A robot's wrist is split along its centre plane, and this half, one a year, lies toward the body; distances run forward from the pitch axis or sideways from that plane. It is driven by a 4 mm shaft with a flat 0.8 mm off its axis, between 18.5 and 24.5 mm sideways, with up to 0.35 N m, beside a forearm that reaches 18 mm sideways and 18.5 mm forward and has 3 mm deep stop grooves of 140°, radii 7.2 to 10.8 mm, above and below the axis for 50° of travel each way. The hand closes round it in two halves and rolls on it in a 21.4 mm bore from 33.6 mm forward, with a rib of 18.8 mm inside diameter at 36.2 to 38.8 mm and free room to 50.6 mm; inside sits a 12 x 10 mm gear motor, 24 mm long plus terminals, its front at 48.5 mm, and the other half brings screws at 27.5 mm, 9 mm above and below.

Three jobs meet here: follow the shaft, carry the rolling hand and hold its motor. One PA12 print does all three, and the split lets the motor be laid in from the side.

A 6 mm thick cheek takes the shaft in a D-shaped hole, so the flat drives it without a pin. It clears the forearm by 0.5 mm. Two dogs of 40° stand 3 mm off the cheek; in grooves of 140° they leave 50° each way.

Ahead of the forearm a yoke leads to half of a 21 mm nose. A groove from 36 to 39 mm takes the hand's rib, which keeps the hand on without a fastener. The nose ends at 50.3 mm, inside the free room.

The motor's pocket is 0.1 mm wider on each side and leaves 0.3 mm of end float, so a slightly long motor still lets the halves close. A slot behind it lets the wires out downward.

The part in FreeCAD (millimetres):

```python
"""Wrist inner."""

import math

import FreeCAD as App
import Part
from FreeCAD import Vector


def polar(radius, angle, z=0):
    return Vector(radius * math.cos(math.radians(angle)), radius * math.sin(math.radians(angle)), z)


PLAY = 0.3
SMALL_PILOT = 1.7
N20_W = 12
N20_H = 10
N20_GEARS = 9
N20_CAN = 15
N20_BOSS = (4, 0.8)
SHAFT = 4
DOG_RADII, DOG_WIDTH, DOG_ANGLE = (7.5, 10.5), 40, 90
FORE_HALF = 18
CHEEK_IN, CHEEK_OUT, FLAT = 18.5, 24.5, 2.8
YOKE_X, YOKE_HALF, NOSE_D, NOSE_END, GROOVE_X = (19.5, 33), 13, 21, 50.3, (36, 39)
N20_X, WRIST_SCREWS = 48.5, [(27.5, -9), (27.5, 9)]
X = Vector(1, 0, 0)
Z = Vector(0, 0, 1)


def block(xs, ys, zs, r=0):
    """A pad or pocket between these limits; r rounds its edges along x."""
    box = Part.makeBox(xs[1] - xs[0], ys[1] - ys[0], zs[1] - zs[0], Vector(xs[0], ys[0], zs[0]))
    if r:
        box = box.makeFillet(r, [e for e in box.Edges if e.BoundBox.XLength > 0.1])
    return box


def drawn(curves, high):
    """An extruded outline of lines and arcs."""
    return Part.Face(Part.Wire([c.toShape() for c in curves])).extrude(Z * high)


def sector(radii, start, end, zs):
    """A piece of a ring between two angles."""
    inner, outer = radii
    middle, z = (start + end) / 2, zs[0]
    return drawn([
        Part.Arc(polar(outer, start, z), polar(outer, middle, z), polar(outer, end, z)),
        Part.LineSegment(polar(outer, end, z), polar(inner, end, z)),
        Part.Arc(polar(inner, end, z), polar(inner, middle, z), polar(inner, start, z)),
        Part.LineSegment(polar(inner, start, z), polar(outer, start, z)),
    ], zs[1] - zs[0])


def span(half):
    return -half, half


front = N20_X - N20_GEARS - PLAY

corners = [(YOKE_X[0], 0), (YOKE_X[0], -CHEEK_OUT), (YOKE_X[1] - 7, -CHEEK_OUT), (YOKE_X[1], 8 - CHEEK_OUT), (YOKE_X[1], 0)]
points = [Vector(x, -YOKE_HALF, z) for x, z in corners]
yoke = Part.Face(Part.makePolygon(points + points[:1])).extrude(Vector(0, 2 * YOKE_HALF, 0))

r, z = YOKE_HALF - 1, -CHEEK_OUT
cheek = drawn([
    Part.Arc(Vector(0, r, z), Vector(-r, 0, z), Vector(0, -r, z)),
    Part.LineSegment(Vector(0, -r, z), Vector(12, -r, z)),
    Part.Arc(Vector(12, -r, z), Vector(12 + r, 0, z), Vector(12, r, z)),
    Part.LineSegment(Vector(12, r, z), Vector(0, r, z)),
], CHEEK_OUT - CHEEK_IN)

# the half of the nose below the axis
nose, groove = NOSE_D / 2, NOSE_D / 2 - 1.3
profile = [(0, YOKE_X[1]), (nose, YOKE_X[1]), (nose, GROOVE_X[0]), (groove, GROOVE_X[0]), (groove, GROOVE_X[1]), (nose, GROOVE_X[1]), (nose, NOSE_END - 0.5), (nose - 0.5, NOSE_END), (0, NOSE_END)]
points = [Vector(x, radius, 0) for radius, x in profile]
barrel = Part.Face(Part.makePolygon(points + points[:1])).revolve(Vector(0, 0, 0), -X, 180)

dogs = [
    sector(DOG_RADII, middle - DOG_WIDTH / 2, middle + DOG_WIDTH / 2, (-CHEEK_IN, 2.5 - FORE_HALF))
    for middle in (DOG_ANGLE, DOG_ANGLE + 180)
]
wrist = yoke.multiFuse([cheek, barrel] + dogs).removeSplitter()

# pocket of the gear motor, with end float behind its gearbox and its can, and way of its wires
cuts = [
    block((front, N20_X), span(N20_W / 2 + 0.1), span(N20_H / 2 + 0.1)),
    block((front - N20_CAN, front), span(N20_W / 2 + 0.1), span(N20_H / 2 + 0.1), r=2.5),
    block((YOKE_X[0] + 1.3, front), span(4.5), span(3)),
    Part.makeCylinder(N20_BOSS[0] / 2 + 0.1, NOSE_END - N20_X, Vector(N20_X, 0, 0), X),
    block((YOKE_X[0] + 1.3, front - N20_CAN), (-YOKE_HALF, 0), span(2)),
]
for x, y in WRIST_SCREWS:
    cuts.append(Part.makeCylinder(SMALL_PILOT / 2, 7, Vector(x, y, -7)))

# flatted hole of the shaft
r, y = SHAFT / 2 + 0.03, FLAT + 0.03 - SHAFT / 2
x = math.sqrt(r ** 2 - y ** 2)
cuts.append(drawn([
    Part.Arc(Vector(-x, y, z), Vector(0, -r, z), Vector(x, y, z)),
    Part.LineSegment(Vector(x, y, z), Vector(-x, y, z)),
], CHEEK_OUT - CHEEK_IN))

for tool in cuts:
    wrist = wrist.cut(tool)

result = wrist.removeSplitter()
Part.show(result)
```
